Grit that a robot cleaner's suction misses should be held at the mouth until it's drawn in. This part does that from behind. Datum: the suction mouth's middle; y forward.

- The mouth is 70 × 16 mm, in a flange 78 × 24 mm.
- Gather grit from a track at least 105 mm wide.
- Mount on the chassis underside, 9.5 mm above the ground.
- A stiff strip clamps it with three screws, at (0, −17.5) and (±57.5, −4.2). The strip's collars, 4.6 mm across and 1.2 mm high, pass through the part and stop on the chassis.
- It must give way over 5 mm rugs, again and again, and not drag on bare floor.
- 50,000 a year, in rooms with damp and greasy dirt.

A lip that folds over every rug has to be rubber. NBR stands grease and damp, and it's pressed in a simple two-part mould.

In plan the lip is a straight run 88 mm long, just behind the mouth's flange, with a wing 24 mm long at each end, turned forward by 50°. The tips stand 119 mm apart, so grit in that track slides in toward the mouth as the robot moves.

The lip is 1.3 mm thick at its root, thins slightly downward and hangs 7.4 mm. It ends 0.6 mm above the ground: it stops grit coarser than that without rubbing on bare floor.

Behind the lip a band 1.5 mm thick lies flat on the chassis. The clamp's collars are 1.2 mm high, so tightening the screws squeezes the rubber by a fifth and no more. Its holes are 4.8 mm, a free fit on the collars.

CAD program (build123d, mm):

```python
"""Scraper. The origin lies on the ground, 7 mm ahead of the suction mouth's middle; y points forward and z up."""

import math
from build123d import *

DRAFT = 1
SMALL, LARGE = 2.2, 2.9  # thread-forming screws
BOSS = {SMALL: 4.6, LARGE: 6}
BELLY = 9.5
SCRAPER_X = 44
SCRAPER_Y = -19.5
SCRAPER_WING = 24
SCRAPER_ANGLE = 50
SCRAPER_T = 1.5


def cos(angle):
    return math.cos(math.radians(angle))


def sin(angle):
    return math.sin(math.radians(angle))


def tan(angle):
    return math.tan(math.radians(angle))


def turned(point, angle):
    return point[0] * cos(angle) - point[1] * sin(angle), point[0] * sin(angle) + point[1] * cos(angle)


def both(*points):
    """The points on the right side, then their twins on the left."""
    return [(sign * p[0], *p[1:]) for sign in (1, -1) for p in points]


def outline(*points):
    """A polygon; a third number rounds that corner."""
    with BuildSketch() as sketch:
        with BuildLine():
            Polyline(*[p[:2] for p in points], close=True)
        make_face()
        for p in points:
            if len(p) > 2:
                fillet(sketch.vertices().sort_by_distance((*p[:2], 0))[0], p[2])
    return sketch.sketch


def discs(points, d):
    with BuildSketch() as sketch:
        with Locations(*points):
            Circle(d / 2)
    return sketch.sketch


def prism(sketch, z0, z1, angle=0, on=Plane.XY):
    """The sketch at z0 drawn to z1; it narrows on the way by the draft angle."""
    way = 1 if z1 > z0 else -1
    with BuildPart() as feature:
        extrude(Pos(0, 0, z0) * sketch, abs(z1 - z0), dir=(0, 0, way))
        if angle:
            sides = feature.faces().filter_by(lambda face: face.bounding_box().size.Z > 0.01)
            draft(sides, Plane((0, 0, z0), z_dir=(0, 0, way)), angle)
    return feature.part if on is Plane.XY else on * feature.part


def scraper_band(near, far):
    """A band behind the suction slot, with two wings that point forward."""
    def edge(back):
        tip = turned((SCRAPER_WING, -back), SCRAPER_ANGLE)
        return both((SCRAPER_X + tip[0], SCRAPER_Y + tip[1]), (SCRAPER_X + back * tan(SCRAPER_ANGLE / 2), SCRAPER_Y - back))
    a, b = edge(near), edge(far)
    return outline(a[0], a[1], a[3], a[2], b[2], b[3], b[1], b[0])


def scraper_screws():
    x, y = turned((SCRAPER_WING - 9, -5), SCRAPER_ANGLE)
    return [(0, SCRAPER_Y - 5), *both((SCRAPER_X + x, SCRAPER_Y + y))]


with BuildPart() as scraper:
    add(prism(scraper_band(0, 8.5) - discs(scraper_screws(), BOSS[SMALL] + 0.2), BELLY - SCRAPER_T, BELLY))
    add(prism(scraper_band(0, 1.3), BELLY - SCRAPER_T, 0.6, DRAFT))

result = scraper.part
```
